On a motor shaft, a steel brake star must turn with the rotor but slip when it is stopped dead. It needs a spacer that is also its friction face.

1. The shaft is 24.96 mm in diameter here.
2. The spacer stands on the inner ring of a ball bearing, 28.8 mm across. The bearing's fixed outer ring begins at 29.2 mm and mustn't be touched.
3. The star's face lies 7.8 mm from that inner ring. The star's bore is 25.2 mm.
4. A wave spring behind the star presses it on with 390 N. With friction on both its faces, the star should slip at about 2.2 Nm.
5. Slipping is rare and short, without added grease.
6. Yearly need: 900.

Steel on steel could gall when the star slips dry, so this face is phosphor bronze. The sleeve is a plain ring, turned from bar.

The outside is 28.6 mm, just inside the bearing's inner ring, so it uses all the face there is and stays 0.3 mm clear of the outer ring. With the star's 25.2 mm bore, 144 mm² touch: 390 N / 144 mm² = 2.7 MPa, a light load for bronze.

The mean friction radii are 13.5 mm here and about 14.5 at the spring. At a coefficient of 0.2 on both faces the star slips at 390 × 0.2 × 28 mm = 2.2 Nm. But the spring is steel too, so the star can still gall on that side: at 0.4 there, it slips only at 390 × (0.2 × 13.5 + 0.4 × 14.5) mm = 3.3 Nm. Before this is made, a 0.5 mm phosphor bronze washer must be added between star and spring, and the spring's stop on the shaft moved back by 0.5 mm to keep the 390 N. The true coefficient has to be measured.

The bore is 25.04 mm, so the ring slides on by hand, and its 7.8 mm length sets the star's height.

The model, in build123d:

```python
"""Large brake sleeve. z runs along the shaft: the end on the bearing's inner ring lies at z = 17.2, the star's face at z = 25."""

from types import SimpleNamespace
from build123d import *

LARGE = SimpleNamespace(
    name="Large", barrel=116, branch=111, blend=7, front=-61, band=10, face=67, crease=(-29, 0.48),
    seam=(42, 0.29), top=75, cap_edge=5, post_r=44, posts=(45, 135, 225, 315), post=15, grooves=(5, 38), facet=(36, 8),
    lip=107, socket=90, socket_depth=14, pocket=74, floor=57.5, way=(47, 18, -9, 32), dowel=(3, 40), radial=(4, 14, 8),
    gear=110, gear_z=(-56, -27), gear_bolts=(4, 40, 12, 51), gear_boss=74, output_z=-61, output_bolts=(5, 16, 8, 27), web=7, dish=68, hub=(28, 6),  # seat, bolt circle and length of a size 25 hat-type unit
    wave=(60, -49, -41), seat_z=-24, stator=(90, 56, -17, 1), winding=5, bulkhead=(8, 18), room=105, lead_hole=(14, 38, 7), retainer=(38.1, 2.1), v_ring=(20, 4),
    bearing=("6805", 25, 37, 7, 28.8), shaft=(21, 30), groove=(23.9, 1.2), tube=(20, 2), brake=(90, 32), star=(36, 8), washer=(33, 390), encoder=44,
    board=98, board_turn=90, notch=(-26, 14, -22), power_lead=4.4, motor_lead=4,
    rated=83, peak=150, motor="frameless motor 90 x 18, 48 V 400 W, 1.27 N m at 3000 rpm", reducer="hollow strain wave reducer, size 25, 100:1, with crossed roller bearing and lip seal")
SLIP = 0.04
RETAINER_LAND = 1.5
RETAINER_GROOVE = 0.7
STAR_Z = 7


def outline(points, plane=Plane.XY):
    """A closed sketch; a third number at a corner is a chamfer, a negative one a radius."""
    with BuildSketch(plane) as sketch:
        Polygon(*[p[:2] for p in points], align=None)
        for u, v, size in (p for p in points if len(p) == 3):
            corner = sketch.vertices().sort_by_distance((u, v, 0))[0]
            chamfer(corner, size) if size > 0 else fillet(corner, -size)
    return sketch.sketch


def profile(*points):
    """The half section of a round piece, as (diameter, z) corners."""
    return outline([(p[0] / 2, *p[1:]) for p in points], Plane.XZ)


def fixed_bearing_z(j):
    """The rear bearing's outer ring lies between a spiral ring and a shoulder, and takes the wave generator's thrust both ways: 120 N at the large joint's peak torque, 40 N at the small one's."""
    return j.bulkhead[0] + RETAINER_LAND + RETAINER_GROOVE


j = LARGE

_, seat, _, width, race = j.bearing
foot, star = fixed_bearing_z(j) + width, j.bulkhead[1] + STAR_Z
with BuildPart() as part:
    revolve(profile((seat + SLIP, foot), (race - 0.2, foot), (race - 0.2, star), (seat + SLIP, star)))

result = part.part
```
